The lid of a floor robot swings on two arms. Each arm has two pegs that lie in troughs under the deck, open downward; this part keeps them from falling out. Datum: middle of one hinge on its axis; x rearward, y along the axis, z up, mm.
- Pegs: 3.4 across, from y ±5 to ±9.
- Between them the arm's spoke, 10 wide and 3.6 thick, points down when the lid is shut and swings rearward to level when it opens.
- The deck's underside is flat at z −1.85. It has 1.7 pilot holes for 2.2 thread-forming screws at (0, ±13), and is 4.7 deep there before the visible panel begins.
- A motor lies 5 below that face, ahead of the axis.
- A screw boss of the deck, 6.6 across, hangs down past that face, 7 ahead of the axis and 11.5 from the datum toward the robot's middle.
- Fully open, the spoke bears up against a stop in the deck, which ends 16.6 behind the axis. The lid's far edge then stands 205 above the axis.
- Load: a hand may press 50 N on the lid, all of it over one hinge.
- 200,000 a year.

Both troughs have to be closed while the spoke swings out between them, so the part is a C: two screwed ears, joined by a bar ahead of the spoke and open to the rear. The notch is 10.8 mm wide, 0.4 mm clear of the spoke on each side. The bar's end clears the deck's screw boss by 0.3 mm.

It is 3.8 mm thick, which fits above the motor. The screw heads are sunk 1.2 mm, leaving a 2.6 mm seat. A 6.5 mm screw then bites 3.9 mm into the deck and stops short of the panel.

With 25 N on each peg, about 5.8 mm from the screw, the ear bends with 145 N mm. Its weakest section, beside the hole, is 4.2 × 2.6 mm: 31 MPa. That suits moulded PA6-GF30. The open lid asks more: a push on its far edge, against the stop, comes down on the four pegs 205 / 16.6 = 12 times over. There 8 N already gives these 31 MPa, 15 N gives 57 MPa, and a hand's 50 N would give about 190 MPa and break the ears. How hard the open lid may be pushed must be settled before the mould is made; above 15 N the ears and their screws have to be made stronger. The mould parts on the upper face, and the gate sits on the front of the bar, where nothing touches.

The model, in CadQuery:

```python
"""Hinge keeper. x and y are the brief's; z = 0 is its underside, 5.65 below the hinge's axis. The spoke hangs in its notch."""

import cadquery as cq

DRAFT = 0.6
SMALL_BOSS_D = 5.2
SMALL_CLEAR_D = 2.4
HINGE_W = 10
HINGE_KEEPER_T = 3.8
HINGE_KEEPER_SEAT = 2.6
HINGE_KEEPER_SCREW = 13

# It is screwed under the deck, and shuts both pegs of an arm into their troughs
screws, half = [(0, HINGE_KEEPER_SCREW), (0, -HINGE_KEEPER_SCREW)], HINGE_W / 2 + 0.4
outer = half + 2.5
r = (SMALL_BOSS_D + 1.4) / 2

# The outline is full size at the top and draws in toward the underside
body = (
    cq.Workplane("XY")
    .moveTo(r, half)
    .lineTo(r, HINGE_KEEPER_SCREW)
    .threePointArc((0, HINGE_KEEPER_SCREW + r), (-r, HINGE_KEEPER_SCREW))
    .lineTo(-r, outer)
    .lineTo(-9.6 + 1.5, outer)
    .tangentArcPoint((-9.6, outer - 1.5), relative=False)
    .lineTo(-9.6, -outer + 1.5)
    .tangentArcPoint((-9.6 + 1.5, -outer), relative=False)
    .lineTo(-r, -outer)
    .lineTo(-r, -HINGE_KEEPER_SCREW)
    .threePointArc((0, -HINGE_KEEPER_SCREW - r), (r, -HINGE_KEEPER_SCREW))
    .lineTo(r, -half)
    .lineTo(-6 + 0.8, -half)
    .tangentArcPoint((-6, -half + 0.8), relative=False)
    .lineTo(-6, half - 0.8)
    .tangentArcPoint((-6 + 0.8, half), relative=False)
    .close()
    .extrude(HINGE_KEEPER_T, taper=DRAFT)
    .mirror("XY")
    .translate((0, 0, HINGE_KEEPER_T))
)

# Screw holes, with their heads sunk from the underside
result = (
    body.faces("<Z")
    .workplane(origin=(0, 0, 0))
    .pushPoints(screws)
    .cboreHole(SMALL_CLEAR_D, 4.5, HINGE_KEEPER_T - HINGE_KEEPER_SEAT)
)
```
